- Last intermediate gear of a four-stage gear motor, turning at about 14 rpm either way.
- Datum: top of the gear plate, on which it runs; the cover is 13.58 mm up. Fixed hardened pin, 2.00 mm.
- Driver: 12 teeth, module 0.6, 20°, shift +0.3, 13.5 mm away, from 5.0 to 13.3 mm. Ratio 2.75 : 1.
- On the driver's axis, a wheel of 10.35 mm tip radius fills 2.8 to 5.0 mm and may rise 0.3 mm.
- Driven: output wheel, 33 teeth, module 0.6, 20°, shift −0.3, also 13.5 mm away, from 8.2 to 11.2 mm; it may rise 0.38 mm. Ratio 2.75 : 1.
- Tooth load on the output wheel: 51 N running, 182 N in a jam.
- One greasing for life.
- 50,000 a year.

At 182 N on module 0.6 teeth plastic is out, and cutting two sets of teeth at this volume is slow. Pressed and sintered steel gives both sets in one stroke. It is hardened to 45 HRC and soaked in oil, so the 2.11 mm bore is its own bearing on the pin.

The levels follow the neighbours. Up to 5.5 mm there is only a hub, 5.2 mm across: the neighbouring wheel comes within 13.5 − 10.35 = 3.15 mm of this axis, and the hub clears it by 0.55 mm. Pinion teeth there would hit it.

The 33-tooth wheel lies from 5.5 to 7.7 mm. Raised by its float it still passes 0.2 mm under the output wheel.

The 12-tooth pinion runs on from there to 13.28 mm. That covers the output wheel at any float and reaches the cover without a further level in the press tool. It leaves 0.3 mm of end float.

The model, in CadQuery:

```python
"""Third gear."""

import cadquery as cq
from math import acos, cos, pi, radians, sin, tan

CAN_H = 40
PLATE = 1.21
COVER_Z = CAN_H - PLATE
GEAR_PLATE_Z = 24
GEAR_BORE = 2.11
STAGES = [(0.4, 12, 48, 0.2, 1.8), (0.5, 12, 40, 2.8, 5), (0.6, 12, 33, 5.5, 7.7), (0.6, 12, 33, 8.2, 11.2)]  # module, pinion teeth, wheel teeth, and the wheel's faces above the gear plate
SHIFT, BACKLASH, PRESSURE = 0.3, 0.2, radians(20)  # shift and backlash in modules
DECK_Z = GEAR_PLATE_Z + PLATE
GEAR_FLOAT = 0.3
GEAR_HUB_R = 2.6
GEAR_H = COVER_Z - DECK_Z - GEAR_FLOAT


def teeth(module, count, shift, z):
    """Involute spur outline with round roots; one tooth points along +x."""
    base, tip, root = module * count / 2 * cos(PRESSURE), module * (count / 2 + 1 + shift), module * (count / 2 - 1.25 + shift)
    half = (pi / 2 + 2 * shift * tan(PRESSURE) - BACKLASH / 2) / count + tan(PRESSURE) - PRESSURE
    radii = [root + 0.35 * module + (tip - root - 0.35 * module) * k / 4 for k in range(5)]
    flank = [(r, half - tan(roll := acos(min(1, base / r))) + roll) for r in radii]
    pitch = 2 * pi / count
    outline = cq.Workplane("XY", origin=(0, 0, z))
    for k in range(count):
        at = lambda r, a: (r * cos(k * pitch + a), r * sin(k * pitch + a))
        up, down = [at(r, -a) for r, a in flank], [at(r, a) for r, a in flank[::-1]]
        outline = (
            outline.spline(up)
            .threePointArc(at(tip, 0), down[0])
            .spline(down)
            .threePointArc(at(root, pitch / 2), at(radii[0], pitch - flank[0][1]))
        )
    return outline.wire()


def pinion(stage, z):
    return teeth(STAGES[stage][0], STAGES[stage][1], SHIFT, z)


def wheel(stage, z):
    return teeth(STAGES[stage][0], STAGES[stage][2], -SHIFT, z)


stage = 2
hub_r = GEAR_HUB_R
pinion_top = GEAR_H

low, high = STAGES[stage][3:]
gear = (
    cq.Workplane("XY")
    .circle(hub_r)
    .extrude(low)
    .union(wheel(stage, low).extrude(high - low))
    .union(pinion(stage + 1, high).extrude(pinion_top - high))
    .cut(cq.Workplane("XY").circle(GEAR_BORE / 2).extrude(pinion_top))
)

result = gear
```
